Design the shaft of a 1.5 kW servo motor, 20,000 a year. Distances are from the mounting face, positive to the rear.

The customer's hub fits a 22 h6 end from -55 to -8, with an 8 x 7 x 36 key and an M6 thread 20 deep. A lip seal for 25 mm lies from -5 to 2. The front bearing, 25 x 52 x 15, lies from 8 to 23, goes on from the front and holds the shaft both ways, with a 25 mm circlip ahead of it. The rear bearing, 20 x 47 x 14, lies from 127 to 141.

Rotor sheets with a 28 bore and a tongue 4 wide and 1.5 high fill 40 to 110, with a 4 mm balance ring at each end. They go on from the rear and must not slip. An encoder hub, 8 bore and 7.5 deep, starts at 152; its two M3 set screws act at 156, 90 degrees apart.

Loads are 490 N sideways at -37, 150 N axially and 21.5 N m, at up to 3,000 rpm.

Everything slides on from one end or the other, so the diameters fall both ways from a 32 mm collar at 23 to 36. It stops the front bearing on one side and the rotor on the other. I turn the shaft from C45, harden the seal's track and grind the seats.

The track is 24.9, a little under the 25.01 journal, so the bearing passes without scoring it. The square shoulder at -8 stops the hub. It is no lead-in for the seal's lip, so the seal goes on over a sleeve that covers keyway and shoulder. At the circlip's groove, 23.9 across, 490 N at 45 mm gives 16 MPa before the notch effect, low for C45.

The rotor's seat is 28.05 and gets a straight knurl that bites into sheets and rings. A keyway 4.05 wide and 1.7 deep guides the tongue, and its flared mouth helps the sheets start.

At the rear the shaft falls to 26, 20.01, 14 and 7.98. The last step has two flats, so the set screws cannot raise burrs that jam the hub. I grind the seats between centres, so that they run true to each other, and the centre at the M6 end cannot hold the shaft alone: the rear end has a 60 degree one too, 4 mm across. Its pilot hole, 2 mm and 4 deep, keeps the grinder's point off the bottom and leaves 2.5 mm of steel between itself and the flats.

The model, in FreeCAD:

```python
"""Shaft."""

import math
import FreeCAD as App
import Part
from FreeCAD import Vector

PILOT_H = 6
TIP_AT, SHAFT_D = -55, 21.99
KEY_W, KEY_H, KEY_L, KEYWAY_DEEP, KEY_GRIP = 8, 7, 36, 4, 0.03  # the keyway is P9
TIP_DRILL = 24
CENTRE_D = 7.2
REAR_CENTRE_D, REAR_CENTRE_DRILL = 4, (2, 4)  # across its cone; its pilot hole: diameter, depth
FRONT_BEARING, REAR_BEARING = (25, 52, 15, 33.6), (20, 47, 14, 28.6)  # 6205-2RS, 6204-2RS: bore, outside, width, inner ring
FRONT_BEARING_AT, REAR_BEARING_AT = 8, 127
JOURNAL_GRIP = 0.01
SEAL_TRACK_D, JOURNAL_AT = 24.9, 3.5  # within 25 h11 for the seal, and under the bearing's bore, so that the bearing passes without scoring it
SEAL_TRACK_AT = -PILOT_H - 2  # its square shoulder stops a hub clear of the flange
CLIP_GROOVE_D = 23.9
CLIP_GROOVE_W = 1.3
COLLAR_D, CORE_BORE, CORE_GRIP, ABUTMENT_D, NECK_D = 32, 28, 0.05, 26, 14
CORE_KEY_W = 4
CORE_KEY_PLAY = 0.05
CORE_KEYWAY_DEEP = 1.7
CORE_KEY_LEAD_L, CORE_KEY_LEAD = 2, 0.5
STUB_D, STUB_AT, STUB_L, STUB_PLAY, STUB_FLAT = 8, 152, 7, 0.02, 3.5  # a flat for each set screw
SHAFT_CHAMFER = 0.5
STACK_AT, SHEET, SHEETS = 40, 0.5, 140
STACK_L = SHEET * SHEETS
RING_T = 4


def lean(height, angle):
    return height * math.tan(math.radians(angle))


def outline(points):
    """A closed outline through 3D points."""
    return Part.Face(Part.makePolygon([*points, points[0]]))


def section(corners):
    """Half of a round piece, as (radius, z)."""
    return outline([Vector(r, 0, z) for r, z in corners])


def band(d0, d1, z0, z1):
    return section([(d0 / 2, z0), (d1 / 2, z0), (d1 / 2, z1), (d0 / 2, z1)])


def revolve(face):
    return face.revolve(Vector(0, 0, 0), Vector(0, 0, 1), 360)


def drilled(d, depth, z, way):
    """A blind hole into an end face, with its drill point."""
    return revolve(section([(0, z), (d / 2, z), (d / 2, z + way * depth), (0, z + way * (depth + 0.18 * d))]))


RETAINER_AT, CORE_SEAT_AT, SHAFT_END = FRONT_BEARING_AT + FRONT_BEARING[2], STACK_AT - RING_T, STUB_AT + STUB_L
FRONT_STEPS = [(SHAFT_D, TIP_AT, SEAL_TRACK_AT), (SEAL_TRACK_D, SEAL_TRACK_AT, JOURNAL_AT), (FRONT_BEARING[0] + JOURNAL_GRIP, JOURNAL_AT, RETAINER_AT)]
COLLAR = (COLLAR_D, RETAINER_AT, CORE_SEAT_AT)
REAR_STEPS = [(CORE_BORE + CORE_GRIP, CORE_SEAT_AT, STACK_AT + STACK_L + RING_T + 1), (ABUTMENT_D, STACK_AT + STACK_L + RING_T + 1, REAR_BEARING_AT),
              (REAR_BEARING[0] + JOURNAL_GRIP, REAR_BEARING_AT, REAR_BEARING_AT + REAR_BEARING[2]), (NECK_D, REAR_BEARING_AT + REAR_BEARING[2], STUB_AT),
              (STUB_D - STUB_PLAY, STUB_AT, SHAFT_END)]


def stepped(steps, way):
    """The contour of a shaft's steps from one end inward, three points a step. A shoulder is chamfered; a low step is a cone that leads rings or sheets on."""
    points = []
    for d, *ends in steps[::way]:
        start, end = ends[::way]
        rise = d / 2 - points[-1][0] if points else d
        lead, run = (rise, max(2 * rise, 1)) if rise < 1.2 else (SHAFT_CHAMFER, SHAFT_CHAMFER)
        points += [(round(d / 2 - lead, 4), start), (d / 2, start + way * run), (round(d / 2, 4), end)]
    return points


def keyway(width, length, floor, z, way, height):
    """A keyway from z along the shaft, with a round far end, cut upward from its floor."""
    r = width / 2
    end = z + way * (length - r)
    sides = Part.makePolygon([Vector(r, floor, end), Vector(r, floor, z), Vector(-r, floor, z), Vector(-r, floor, end)])
    arc = Part.Arc(Vector(-r, floor, end), Vector(0, floor, end + way * r), Vector(r, floor, end)).toShape()
    return Part.Face(Part.Wire([*sides.Edges, arc])).extrude(Vector(0, height, 0))


KEYWAY_FLOOR = round(SHAFT_D) / 2 - KEYWAY_DEEP
CORE_KEYWAY_FLOOR = CORE_BORE / 2 - CORE_KEYWAY_DEEP
CORE_KEYWAY_W, CORE_KEYWAY_L = CORE_KEY_W + CORE_KEY_PLAY, REAR_BEARING_AT - STACK_AT + CORE_KEY_W / 2 + 0.5
HUB_SCREW_ANGLES, STUB_FLAT_L = (90, 0), STUB_L - 1

front, rear = stepped([*FRONT_STEPS, COLLAR], 1)[:-1], stepped([COLLAR, *REAR_STEPS], -1)[:-1]
shaft = revolve(section(list(dict.fromkeys([(0, TIP_AT), *front, *rear[::-1], (0, SHAFT_END)]))))
shaft = shaft.cut(revolve(band(CLIP_GROOVE_D, COLLAR_D, FRONT_BEARING_AT - CLIP_GROOVE_W, FRONT_BEARING_AT)))
shaft = shaft.cut(drilled(6, TIP_DRILL, TIP_AT, 1))
shaft = shaft.cut(revolve(section([(0, TIP_AT), (CENTRE_D / 2, TIP_AT), (0, TIP_AT + lean(CENTRE_D / 2, 60))])))
shaft = shaft.cut(drilled(*REAR_CENTRE_DRILL, SHAFT_END, -1))
shaft = shaft.cut(revolve(section([(0, SHAFT_END), (0, SHAFT_END - lean(REAR_CENTRE_D / 2, 60)), (REAR_CENTRE_D / 2, SHAFT_END)])))
shaft = shaft.cut(keyway(KEY_W - KEY_GRIP, KEY_L, KEYWAY_FLOOR, TIP_AT, 1, KEY_H))
shaft = shaft.cut(keyway(CORE_KEYWAY_W, CORE_KEYWAY_L, CORE_KEYWAY_FLOOR, REAR_BEARING_AT, -1, 2 * CORE_KEYWAY_DEEP))
half = CORE_KEYWAY_W / 2
mouth = outline([Vector(x, CORE_KEYWAY_FLOOR, z) for x, z in [
    (-half - CORE_KEY_LEAD, REAR_BEARING_AT), (-half, REAR_BEARING_AT - CORE_KEY_LEAD_L),
    (half, REAR_BEARING_AT - CORE_KEY_LEAD_L), (half + CORE_KEY_LEAD, REAR_BEARING_AT)]])
shaft = shaft.cut(mouth.extrude(Vector(0, CORE_KEYWAY_DEEP, 0)))
for angle in HUB_SCREW_ANGLES:
    flat = Part.makeBox(2, STUB_D, STUB_FLAT_L, Vector(STUB_FLAT, -STUB_D / 2, SHAFT_END - STUB_FLAT_L))
    shaft = shaft.cut(flat.rotated(Vector(0, 0, 0), Vector(0, 0, 1), angle))

result = shaft.removeSplitter()
Part.show(result)
```
